In a small robot joint, an M3 stud has to stand firmly in a brittle plastic plate 3 mm thick, through a reamed hole 6 mm in diameter. This part anchors the stud. A nut on the stud clamps a sleeve, 4.5 mm in outside diameter, against the part's outer end, and a second plate turns on that sleeve in a 4.6 mm hole. The two plates are 0.5 mm apart and must not rub on each other, and nothing may stand out behind the fixed plate, where a servo sits. Side knocks reach 10 N. The yearly need is 100.

The stud needs a metal thread, and the turning plate needs a smooth face to run against. One flanged bush gives both. Free-cutting brass C360 turns and taps cleanly and runs well against plastic. The bush is turned from bar in one chucking with its flange outward, so that the clamped face is square to the thread.

The flange is 0.4 mm thick in the 0.5 mm gap, which leaves 0.1 mm between it and the turning plate. Its 9 mm diameter reaches 2.2 mm past the edge of the 4.6 mm hole, so it serves as the thrust face.

The body is 5.9 mm in diameter, which leaves 0.05 mm all round for epoxy, and 2.9 mm long, so it ends 0.1 mm inside the plate. With the flange, the M3 thread is 3.3 mm long, more than one screw diameter. A 0.3 mm chamfer leads the bush into its hole.

CAD program (build123d, mm):

```python
"""Axle bush. z = 0 is the underside of the flange; the bore is tapped M3."""

from build123d import *

BUSH_SEAT, BUSH_PLAY, BUSH_L = 6, 0.1, 2.9  # reamed seat, with room for the epoxy
FLANGE_D, FLANGE_T = 9, 0.4  # the thrust face between the two plates
PIVOT_LEAD_IN = 0.3
SCREW_D = 3
UPRIGHT = (Align.CENTER, Align.CENTER, Align.MIN)

with BuildPart() as bush:
    with Locations((0, 0, -BUSH_L)):
        Cylinder((BUSH_SEAT - BUSH_PLAY) / 2, BUSH_L, align=UPRIGHT)
    chamfer(bush.edges().group_by(Axis.Z)[0], PIVOT_LEAD_IN)
    Cylinder(FLANGE_D / 2, FLANGE_T, align=UPRIGHT)
    Hole(SCREW_D / 2)

result = bush.part
```
